A slip clutch in the spear's gear protects the valve seat. It grips a wheel's web between two sintered linings, 120 mm outside, 70 inside and 2 thick. Each lining is bonded to one of these plates, and the plates must turn with the bronze drive nut.

The nut measures 60 mm there and ends in an M60 thread, over which the plates are slid on. It has two opposite slots, 10 mm wide, with flat floors 26.5 mm from the axis. One plate rests on the nut's 68 mm collar. The other is pressed at its rim by a 120 mm disc spring with 5.5 kN, and has to follow as the linings wear.

The clutch passes 70 N·m at most, half through each plate. Behind the first lining's back there are 10 mm to the next gear. Everything runs in oil. Two per turbine make 80 a year.

Each plate has to back its lining, carry 35 N·m into the nut and still slide along it. A flat ring with two inward tabs does all that, and one laser cut makes it. Levelled S355 plate is flat enough to bond the lining on as it comes; the ring is only tumbled.

The outside is 120 mm, so the lining is backed to its rim. The 61 mm bore passes over the M60 thread. The tabs are 9.8 mm wide and reach in to a radius of 26.6 mm, which leaves 0.1 mm at each flank and at the slot's floor. The nut is round, so a slot's flank ends 29.6 mm out, and a tab bears on 3 mm of it. Each takes 35 / (2 × 0.0281) = 620 N on 3 × 5 mm, or 41 MPa against the bronze.

The thickness is 5 mm. The plate on the collar is bent by the spring's force, about 15 mm outside its support. It only rests there, so it bends as a ring, and each radial section of 29.5 × 5 mm takes 5500 × 15 / 2π = 13 100 N·mm. That is 13 100 / (29.5 × 5² / 6) = 107 MPa on average and about 150 at the bore, where S355 bears 355. The gear behind it stays 5 mm away.

The model, in FreeCAD:

```python
"""Clutch plate. Its two tabs drive the nut"""

import FreeCAD as App
import Part
from FreeCAD import Vector

CLUTCH_TAB = (10, 8, 3.5, 62)
NUT_D = 60
NUT_COLLAR = (68, 3)
CLUTCH_PLATE = (NUT_D + 1, 120, 5)


def slot_pattern(count, wide, inner, outer, high):
    block = Part.makeBox(outer - inner, wide, high, Vector(inner, -wide / 2, 0))
    return [block.rotated(Vector(0, 0, 0), Vector(0, 0, 1), i * 360 / count) for i in range(count)]


def make_ring(bore, outside, wide):
    """A flat ring that stands on z = 0."""
    return Part.makeCylinder(outside / 2, wide).cut(Part.makeCylinder(bore / 2, wide))


wide, _, deep, _ = CLUTCH_TAB
plate = make_ring(*CLUTCH_PLATE)
tabs = slot_pattern(2, wide - 0.2, NUT_D / 2 - deep + 0.1, NUT_COLLAR[0] / 2, CLUTCH_PLATE[2])

result = plate.multiFuse(tabs).removeSplitter()
Part.show(result)
```
